The deck closes a 170 x 206 mm housing (corners R25) and locates everything above. Datum: housing centre, x right, y rearward.
- Posts: M4 at (±76.5,±68).
- Microplate: 5 mm pins at (±54,0.24), (-66.38,-18), (-66.68,-70), (-4,0.54), (-50,-90.94), (67.08,-22).
- Clamp lever, 3 thick: 4 wide on R47 about (80,-100), 84° to 188.5°, with 9 mm arms from (46.77,-66.77) to (53,-90.24) and (66.38,-80). It turns -1.5° to 7° about a 9 mm eye at (74.27,-53.35), floating 0.95 along 45°; 3.95 journals there and at (46.77,-66.77). Spring anchor, 3 mm: (18.48,-38.48).
- Lift: 72 wide; with rail, y 9.5 to 96. Column dowels, 3 mm, below: (±11.5,0).
- Towers, x ±85 to ±105, y -33 to 12 (left 5): M4 at (-99,-24.7), (-92.5,-10.1), (96.7,-16.9), (96.3,6.9); 3 mm dowels at (-89,-29), (-101.5,1), (89,8), (100,-29.5).
- 13 mm vials: (±99,71). Wash stems, 5 mm: (68,6), (68,18). Hoses: (±73,86).
- Rim round the lift's opening: M2.5 at (±42.5,50). Hose ties, below: M2.5 at (-68,52), (-20,-16), (72,54).

The lift can push up 80 N. At the top of its stroke two stop faces, x ±39.5 to ±44, y 16 to 22, meet the deck's underside. Wiped with ethanol; 300 a year.

Plate, lever, column and towers must agree in position, so one piece locates them all. I mill it from 8 mm aluminium 6061 and ream the pins' holes with the lever's bed in one set-up. Polishing and nickel plating suit a wiped surface.

- The pins' holes are blind, 6.3 mm deep, so spills cannot run through them.
- The lever lies in a bed 3.6 mm deep, 0.6 below the surface, with 1 mm of room round its swing. The 4.4 mm left below carries the pivot's slot, 4.9 x 4.1, and an arc slot whose ends stop the lever.
- The lift's opening is 75 mm wide, 1.5 clear on each side, and runs out to the rear edge.
- Ears widen the deck to 210 mm under the towers. Their screws come from below, with heads sunk 6 mm.
- Smaller ears, 3 mm thick, hold the vials in 13.4 mm holes.

Two M2.5 threads beside the opening take a rim against spills.

The part in CadQuery (millimetres):

```python
"""Deck."""

from math import acos, asin, atan2, cos, degrees, dist, radians, sin
import cadquery as cq

SIDES = (-1, 1)
PITCH = {1.6: 0.35, 2: 0.4, 2.5: 0.45, 3: 0.5, 4: 0.7, 5: 0.8, 10: 1}
CORE = {1.6: 1.25, 2: 1.6, 2.5: 2.05, 3: 2.5, 4: 3.3, 5: 4.2, 10: 9}
CLEAR = {1.6: 1.8, 2: 2.4, 2.5: 2.9, 3: 3.4, 4: 4.5, 5: 5.5}
SUNK_HEAD = 2.24  # times the thread
BEVEL = 0.6  # on polished edges
REAM_END = 0.3  # a pin driven home seats on the end of the reaming, so far above its hole's floor
DOWEL_SLIP = (3.02, 5)


def polar(centre, radius, angle):
    return centre[0] + radius * cos(radians(angle)), centre[1] + radius * sin(radians(angle))


def bearing_to(start, end):
    return degrees(atan2(end[1] - start[1], end[0] - start[0]))


def local(frame, x, y):
    """A point given in a frame (x, y, angle)."""
    return polar(polar(frame, x, frame[2]), y, frame[2] + 90)


WIDTH, DEPTH, CORNER = 170, 206, 25
FOOT_H, SLAB, WALL_H = 3, 8, 106
BASE_TOP = FOOT_H + SLAB
DECK_UNDER = BASE_TOP + WALL_H
DECK_TOP = DECK_UNDER + SLAB
ARC_X, ARC_Y = WIDTH / 2 - CORNER, DEPTH / 2 - CORNER
POST_BOSS = (16.5, -10)
POST_SCREWS = [(sx * (ARC_X + POST_BOSS[0]), sy * (ARC_Y + POST_BOSS[1])) for sy in SIDES for sx in SIDES]
SBS_L = 127.76
SBS_W = 85.48
NEST_Y = -45
PIN_D, GUIDE_PLAY, GUIDE_BACK = 5, 0.7, 0.3
PIN_X, PIN_Y = (SBS_L + PIN_D) / 2, (SBS_W + PIN_D) / 2
DATUM_PINS = [(side * 54, NEST_Y + PIN_Y) for side in SIDES]  # behind the plate's corners
NEST_PINS = [(-PIN_X, -18),  # the third datum; the others only guide the plate in
             (-PIN_X - GUIDE_BACK, -70), (-4, NEST_Y + PIN_Y + GUIDE_BACK), (-50, NEST_Y - PIN_Y - GUIDE_PLAY), (PIN_X + GUIDE_PLAY, -22)]
CLAMP_PINS = [(53, NEST_Y - PIN_Y), (PIN_X, -80)]
PIN_SEAT = 6
LEVER_CENTRE, LEVER_R, LEVER_W, LEVER_T, LEVER_ARC = (80, -100), 47, 4, 3, (84, 188.5)
LEVER_PIVOT, LEVER_HOOK = polar(LEVER_CENTRE, LEVER_R, 97), polar(LEVER_CENTRE, LEVER_R, 135)
LEVER_RANGE, LEVER_Z = (-1.5, 7), DECK_TOP - LEVER_T - 0.6
JOURNAL = (3.95, 4.7)  # of the pivot and the spring's anchor, whose collars keep the lever down
PIVOT_SLOT = (4.9, 4.1)  # the lever floats in it until both its pins bear on the plate
HOOK_R, HOOK_ANGLE = dist(LEVER_PIVOT, LEVER_HOOK), bearing_to(LEVER_PIVOT, LEVER_HOOK)
SPRING_L = 38
SPRING_ANGLE = 135  # square to the pivot's slot, so that both pins push alike
DECK_HOOK = polar(LEVER_HOOK, SPRING_L + 2, SPRING_ANGLE)
OPENING_W, OPENING_Y = 75, 8
CURB_SCREWS = [(side * 42.5, 50) for side in SIDES]
SLIDE_Y = 16
CARRIAGE_H = 10
COLUMN_T = 12
COLUMN_Y = SLIDE_Y - CARRIAGE_H - COLUMN_T / 2
COLUMN_DOWELS = [(side * 11.5, COLUMN_Y) for side in SIDES]  # into base and deck: they locate the arm to the nest
SHOULDER_X = 15.5
SHOULDER_Y = 38
UPPER = 64
FORE = 84
SHOULDERS = {side: (side * SHOULDER_X, SHOULDER_Y) for side in SIDES}


def linkage(side, wrist):
    """The directions of one upper arm and its forearm for a place of the wrist, and their elbow."""
    shoulder = SHOULDERS[side]
    reach = dist(shoulder, wrist)
    upper = bearing_to(shoulder, wrist) + side * degrees(acos((UPPER ** 2 + reach ** 2 - FORE ** 2) / (2 * UPPER * reach)))
    elbow = polar(shoulder, UPPER, upper)
    return upper % 360 if side < 0 else (upper + 180) % 360 - 180, bearing_to(elbow, wrist), elbow


DOCKS = {side: [(*nose, linkage(-1, nose)[1]) for nose in noses] for side, noses in
         {-1: [(-83.5, -43), (-106, -26.5), (-123.5, -2), (-128, 30)], 1: [(108.5, -25), (112, 3)]}.items()}
TOWER_SCREWS = {-1: [local(DOCKS[-1][1], -4, 6), local(DOCKS[-1][1], -20, 7.2)],
                1: [local(DOCKS[1][0], -13, 6), local(DOCKS[1][1], -15, 6)]}
TOWER_DOWELS = {-1: [(-89, -29), (-101.5, 1)], 1: [(89, 8), (100, -29.5)]}  # at both ends
EAR_W = 20
EAR_FRONT = -33
EAR_REAR = 12
EAR_SINK = 6
VIAL_HOLE = 13.4
VIAL_EAR = 10
VIAL_EAR_T = 3
VIALS = [(side * 99, 71) for side in SIDES]
WASH_HOLES, WASH_STEMS = [(side * 73, 86) for side in SIDES], [(68, 6), (68, 18)]
MOUNT_THREAD = (2.5, 5.2)
DECK_MOUNTS = [(-68, 52), (-20, -16), (72, 54)]


def rounded_plate(width, depth, corner, y=0):
    return (cq.Workplane("XY", origin=(0, y, 0))
            .box(width, depth, SLAB, centered=(True, True, False))
            .edges("|Z").fillet(corner))


def top():
    return cq.Workplane("XY", origin=(0, 0, SLAB))


def bored_down(points, d, depth):
    return top().pushPoints(points).circle(d / 2).extrude(-depth)


def bored_up(points, d, depth):
    return cq.Workplane("XY").pushPoints(points).circle(d / 2).extrude(depth)


def arc_slot(centre, radius, start, end, width):
    """The outline of a slot along an arc, on the deck's top."""
    inner, outer, middle = radius - width / 2, radius + width / 2, (start + end) / 2
    return (top().moveTo(*polar(centre, inner, start))
            .threePointArc(polar(centre, inner, middle), polar(centre, inner, end))
            .threePointArc(polar(polar(centre, radius, end), width / 2, end + 90), polar(centre, outer, end))
            .threePointArc(polar(centre, outer, middle), polar(centre, outer, start))
            .threePointArc(polar(polar(centre, radius, start), width / 2, start - 90), polar(centre, inner, start))
            .close())


def stop_slot(centre, radius, start, end, width, pin):
    """An arc slot whose ends a pin meets at these angles."""
    short = 2 * degrees(asin((width - pin) / 4 / radius))
    return arc_slot(centre, radius, start + short, end - short, width)


def lever_blank(grow, depth):
    """The lever without its pivot's eye, hanging from the deck's top."""
    blank = arc_slot(LEVER_CENTRE, LEVER_R, *LEVER_ARC, LEVER_W + 2 * grow).extrude(-depth)
    width = 9 + 2 * grow
    for pin in CLAMP_PINS:
        middle = ((LEVER_HOOK[0] + pin[0]) / 2, (LEVER_HOOK[1] + pin[1]) / 2)
        blank = blank.union(top().pushPoints([middle])
                            .slot2D(dist(LEVER_HOOK, pin) + width, width, bearing_to(LEVER_HOOK, pin))
                            .extrude(-depth))
    return blank


# the plate with its ears and its opening
deck = (
    rounded_plate(WIDTH, DEPTH, CORNER)
    .union(rounded_plate(WIDTH + 2 * EAR_W, EAR_REAR - EAR_FRONT, 3, (EAR_FRONT + EAR_REAR) / 2))
    .union(cq.Workplane("XY", origin=(0, VIALS[1][1], 0))
           .slot2D(2 * (VIALS[1][0] + VIAL_EAR), 2 * VIAL_EAR).extrude(SLAB))
    .cut(rounded_plate(OPENING_W, DEPTH, 6, OPENING_Y + DEPTH / 2))
)
# the ears' roots, then the opening's mouth
deck = deck.edges("|Z").filter(
    lambda e: abs(abs(e.Center().x) - WIDTH / 2) < 1 and e.Center().y > EAR_FRONT - 1).fillet(3.5)
deck = deck.edges("|Z").filter(
    lambda e: abs(abs(e.Center().x) - OPENING_W / 2) < 1 and e.Center().y > DEPTH / 2 - 1).fillet(2)
deck = deck.faces(">Z").edges().chamfer(BEVEL)

# the vials' ears are thin
deck = deck.cut(
    cq.Workplane("XY").pushPoints(VIALS).rect(5 * VIAL_EAR, 4 * VIAL_EAR).extrude(SLAB - VIAL_EAR_T)
    .cut(rounded_plate(WIDTH, DEPTH, CORNER))
)

# the clamp lever's bed
bed_depth = DECK_TOP - LEVER_Z
lever = lever_blank(1, bed_depth)
bed = top().pushPoints([LEVER_PIVOT]).circle(4.5 + 1).extrude(-bed_depth)
for angle in (LEVER_RANGE[0], sum(LEVER_RANGE) / 2, LEVER_RANGE[1]):
    bed = bed.union(lever.rotate((*LEVER_PIVOT, 0), (*LEVER_PIVOT, 1), angle))
bed = (bed.faces(">Z").wires().toPending()
       .offset2D(1.5).offset2D(-1.5)
       .extrude(-bed_depth, combine=False))
deck = deck.cut(bed)

deck = deck.cut(
    stop_slot(LEVER_PIVOT, HOOK_R, *(HOOK_ANGLE + end for end in LEVER_RANGE), 5.2, JOURNAL[0]).extrude(-SLAB)
).cut(
    top().pushPoints([LEVER_PIVOT]).slot2D(*PIVOT_SLOT, SPRING_ANGLE - 90).extrude(-SLAB)
)

for d, points in ((VIAL_HOLE, VIALS), (CLEAR[4], POST_SCREWS[:2] + TOWER_SCREWS[-1] + TOWER_SCREWS[1]),
                  (5, WASH_STEMS), (3, [DECK_HOOK]), (2.6, WASH_HOLES), (2.5, CURB_SCREWS)):
    deck = deck.cut(bored_down(points, d, SLAB))

thread, thread_depth = MOUNT_THREAD
deck = (
    deck
    .cut(bored_down(NEST_PINS + DATUM_PINS, PIN_D, PIN_SEAT + REAM_END))
    .cut(bored_down(TOWER_DOWELS[-1] + TOWER_DOWELS[1], *DOWEL_SLIP))
    .cut(bored_up(COLUMN_DOWELS, *DOWEL_SLIP))
    .cut(bored_up(DECK_MOUNTS, thread, thread_depth))
    .cut(bored_up(DECK_MOUNTS, CORE[thread], thread_depth + 3 * PITCH[thread]))
    .copyWorkplane(top()).pushPoints(POST_SCREWS[2:]).cskHole(CLEAR[4], SUNK_HEAD * 4, 90)
    .cut(bored_up(TOWER_SCREWS[-1] + TOWER_SCREWS[1], 8, EAR_SINK))
    .cut(bored_up([DECK_HOOK], 4.5, LEVER_Z - DECK_UNDER))
)

result = deck
```
